- Task: the shaft of a free-running front wheel that guides a track belt.
- Zero is the inner face of the inner bearing; distances run outward.
- Two bearings of 12 bore and 8 width, at 0 and at 17. Their inner rings are 17.1 mm outside, with rubber seals beyond that.
- A seal sleeve of 12 bore from 25 to 37.5.
- The wheel, 12 bore, from 37.5 to 51.7. A washer lies on its outer face under an M6 screw, which clamps wheel, sleeve and outer bearing. An M6 set screw keeps the wheel from creeping round.
- Load: 263 N of belt pull and weight at 46.25, plus 116 N sideways at the tread, 62.5 from the axis, when the robot turns.
- No drive torque. Splashes and dust at the wheel end.
- The robots need 80 a year.

With no torque to pass on, bending decides. At the outer bearing it is 263 × 25.25 + 116 × 62.5 = 13.9 N·m, or 82 MPa on 12 mm diameter. I turn the axle from 42CrMo4 and grind the seats.

A collar 16 mm in diameter fills the 9 mm between the bearings. It is smaller than their inner rings, so it presses on steel and stays off the seals. The inner bearing is a light press on 12.01 mm. The outer one, the sleeve and the wheel slide onto 11.98 mm and are clamped against the collar.

The axle ends at 51.2, which is 0.5 mm short of the washer, so the screw always pulls on the wheel. Its thread is 12 mm deep.

One flat, 14.2 mm long, gives the set screw a seat, so it doesn't raise a burr that would hold the wheel on.

CAD program (build123d, mm):

```python
"""Front axle."""

from build123d import *

LEAD = 0.5  # lead-in of bores, spigots and shaft ends
FORK_X = 76
CHEEK_X = 117
WHEEL_X = 121
WHEEL_W = 19
DISH_DEEP = 0.8
WASHER_SEAT_DEEP = 3
HUB_Z = 1
SQUARE, SQUARE_PLAY = 10, 0.1  # a flat lies half their difference from the axis
WASHER_Z = WHEEL_W - DISH_DEEP - WASHER_SEAT_DEEP
WALL_BEARING = (15, 28, 7)  # 6902: bore, outside, width; only a driven axle has one
AXLE_BEARING = (12, 28, 8)  # 6001: bore, outside, width; both bearings of a front axle
SEAL_SEAT = 7.5
DRIVE_AXLE_X, FRONT_AXLE_X = 75.5, 84.5
SHOULDER_D = 17
GEAR_SEAT = 14
SLIP = 0.02
BEARING_PRESS = 0.01
FRONT_SHOULDER_D, AXLE_THREAD = 16, 12
BEARING_X = CHEEK_X - SEAL_SEAT - AXLE_BEARING[2]
AXLE_END_X = WHEEL_X + WASHER_Z - LEAD
FLAT_R, FLAT_L = (SQUARE - SQUARE_PLAY) / 2, WASHER_Z - HUB_Z
GEAR_X = 87.5
UP = (Align.CENTER, Align.CENTER, Align.MIN)
DOWN = (Align.CENTER, Align.CENTER, Align.MAX)


def axle_steps(driven):
    """The diameters of an axle from its inner end out, each with the length at which it ends."""
    if driven:
        start, steps = DRIVE_AXLE_X, [(WALL_BEARING[0] + BEARING_PRESS, FORK_X + WALL_BEARING[2]), (SHOULDER_D, GEAR_X), (GEAR_SEAT - SLIP, BEARING_X - LEAD)]
    else:
        start, steps = FRONT_AXLE_X, [(AXLE_BEARING[0] + BEARING_PRESS, FRONT_AXLE_X + AXLE_BEARING[2]), (FRONT_SHOULDER_D, BEARING_X)]
    return [(d, x - start) for d, x in [*steps, (AXLE_BEARING[0] - SLIP, AXLE_END_X)]]


def axle_flats(driven):
    """A drive axle ends in a square, a front axle in one flat for the set screw."""
    return 4 if driven else 1


driven = False

with BuildPart() as axle:
    start = 0
    for d, end in axle_steps(driven):
        with Locations((0, 0, start)):
            Cylinder(d / 2, end - start, align=UP)
        start = end
    ends = axle.edges().filter_by(GeomType.CIRCLE).group_by(Axis.Z)
    chamfer(ends[0] + ends[-1], LEAD)
    with Locations((0, 0, end)):
        Hole(6 / 2, AXLE_THREAD)
        with PolarLocations(FLAT_R + SQUARE / 2, axle_flats(driven)):
            Box(SQUARE, SQUARE, FLAT_L, align=DOWN, mode=Mode.SUBTRACT)

result = axle.part
```
